This part of a hand pipette carries the disposable tip below a 10.1 mm piston; heights run up from its lower end. Tips with a 7.4 mm mouth, pressed on with 25 N, seat 9 mm up a 13 mm long taper that starts at 6.8 mm and widens 0.07 mm per mm, and the piston's end, bevelled 0.4 mm a side over its last 0.9 mm, works down to 83.8 mm through a 10×1.5 mm O-ring seated at 101.6 mm, held down by a 12.6 mm bush and allowed 3 N of drag. The handle has an M24×1 thread from 94.5 to 108 mm and a 22.9 mm bore up to a ledge at 110 mm, a 13 mm open spanner must grip below it, an ejector sleeve slides 8 mm down round it (7.9 mm inside at 11 mm, 9.3 at 71.5, 15.7 from 92.9 to 99), and 30,000 a year meet sample vapour and 121 °C steam.

Two faces must seal: the taper in the tip and the recess round the O-ring. PVDF bears the steam and vapour. It is injection moulded with the taper whole in the cavity, so no parting line crosses it; two splits form the thread and hexagon.

- **Taper:** 9 mm up it measures 6.8 + 9 × 0.07 = 7.43 mm, 0.03 mm tight in the tip's mouth.
- **O-ring recess:** at 12.78 mm it leaves (12.78 − 10.1) / 2 = 1.34 mm for the 1.5 mm cord, an 11% squeeze. Drag is an estimated 1.5 N greased and 3 N at a friction of 0.3, to be tested. Dry rubber rubs at about 0.5 or more, which makes at least 5 N and misses the 3 N allowed, so the ring must be kept greased.
- **Bore:** 10.8 mm under the ring and narrowing to 10.5 mm, it clears the piston by at least 0.2 mm a side. Below, it narrows to 4.2 mm and widens again toward the tip, so a core can be drawn from each end.
- **Hexagon:** 12.9 mm across flats, it starts 6 mm below the handle, where the spanner reaches it once the ejector sleeve is pulled off.
- **Pilot:** a plain 22.8 mm end enters first and leads the fine thread in square.

The model, in OpenSCAD:

```openscad
// Tip cone, upright. Heights here run from the handle's foot, 94.5 mm above the cone's lower end.

$fn = 96;

FOOT = 94.5;  // the handle's foot above the cone's end
PLAY = 0.2;
GATE_SINK = 0.4;  // a gate's scar lies this far below a face that fits or runs
PISTON_D = 10.1;
CONE_THREAD = 24;
FINE = 1;
TAP_Z = 13.5;
CONE_SEAT_Z = 15.5;
SEAL_Z = 7.1;
GLAND_D = 12.78;
BOSS_D = 15.4;
BOSS_Z = 10.1;
// the taper for 1000 µL tips, then the shank above it
CONE_END_D = 6.8;
CONE_TAPER = 0.07;
CONE_L = 13;
SHANK_R = 4.4;
BELLY_R = 6.3;
BELLY_Z = -9.7;
CONE_WALL = 1.6;
WEB_Z = 5;
WAIST_Z = 20 - FOOT;
// for a 13 mm open spanner, below the handle's foot
HEX_AF = 12.9;
HEX_CORNER_R = 7.25;
HEX_Z = -6;
// leads the thread in square
PILOT_R = (CONE_THREAD - FINE - PLAY) / 2;
PILOT_Z = TAP_Z - 0.5;
SLEEVE_KNEE_Z = 71.5 - FOOT;

function xy(p) = [p[0], p[1]];
function unit(v) = v / norm(v);

// The arc of radius r that rounds corner p between its neighbours a and c.
function arc(a, p, c, r, steps = 24) =
    let (
        u = unit(a - p),
        v = unit(c - p),
        half = acos(u * v) / 2,
        centre = p + unit(u + v) * r / sin(half),
        first = p + u * r / tan(half) - centre,
        start = atan2(first[1], first[0]),
        turn = sign(v[0] * u[1] - v[1] * u[0]) * (180 - 2 * half)
    )
    [for (i = [0 : steps])
        let (angle = start + turn * i / steps)
        centre + r * [cos(angle), sin(angle)]];

// A face through the points (radius, height) of a round piece; a third number rounds that corner.
module outline(points) {
    n = len(points);
    polygon([
        for (i = [0 : n - 1])
            let (p = points[i])
            each len(p) == 3
                ? arc(xy(points[(i + n - 1) % n]), xy(p), xy(points[(i + 1) % n]), p[2])
                : [p]
    ]);
}

end = CONE_END_D / 2;
r = CONE_THREAD / 2;
gland = GLAND_D / 2;
boss = BOSS_D / 2;
room = PISTON_D / 2 + PLAY;

tip_seat = [
    [end - 0.3, -FOOT],
    [end + 0.3 * CONE_TAPER / 2, 0.3 - FOOT],
    [end + CONE_L * CONE_TAPER / 2, CONE_L - FOOT]
];
// shank, threaded ring with its pilot, the O-ring's gland and the bore
shank = [
    [SHANK_R, SLEEVE_KNEE_Z],
    [BELLY_R, BELLY_Z],
    [BELLY_R + 0.05, HEX_Z],
    [HEX_CORNER_R, HEX_Z + 1.5],
    [HEX_CORNER_R, WEB_Z]
];
ring = [
    [r, WEB_Z],
    [r, PILOT_Z - 0.6],
    [PILOT_R, PILOT_Z],
    [PILOT_R, CONE_SEAT_Z],
    [r - 2.4, CONE_SEAT_Z],
    [r - 2.5, SEAL_Z, 0.6]
];
seal = [
    [boss, SEAL_Z, 0.6],
    [boss, BOSS_Z],
    [gland + 0.3, BOSS_Z],
    [gland, BOSS_Z - 0.6],
    [gland, SEAL_Z]
];
bore = [
    [room + 0.15, SEAL_Z],
    [room, BELLY_Z - 0.3],
    [SHANK_R - CONE_WALL, SLEEVE_KNEE_Z],
    [end - 1.3, WAIST_Z],
    [end - 1.1, -FOOT]
];

module cone() {
    difference() {
        rotate_extrude()
            outline(concat(tip_seat, shank, ring, seal, bore));

        // six flats for the spanner
        translate([0, 0, HEX_Z])
            linear_extrude(height = WEB_Z - HEX_Z)
                difference() {
                    circle(r = boss);
                    circle(r = HEX_AF / 2 / cos(30), $fn = 6);
                }

        // a flat for the gate
        translate([PILOT_R - GATE_SINK, -CONE_THREAD / 2, PILOT_Z + 0.5])
            cube([1, CONE_THREAD, CONE_SEAT_Z]);
    }
}

cone();
```
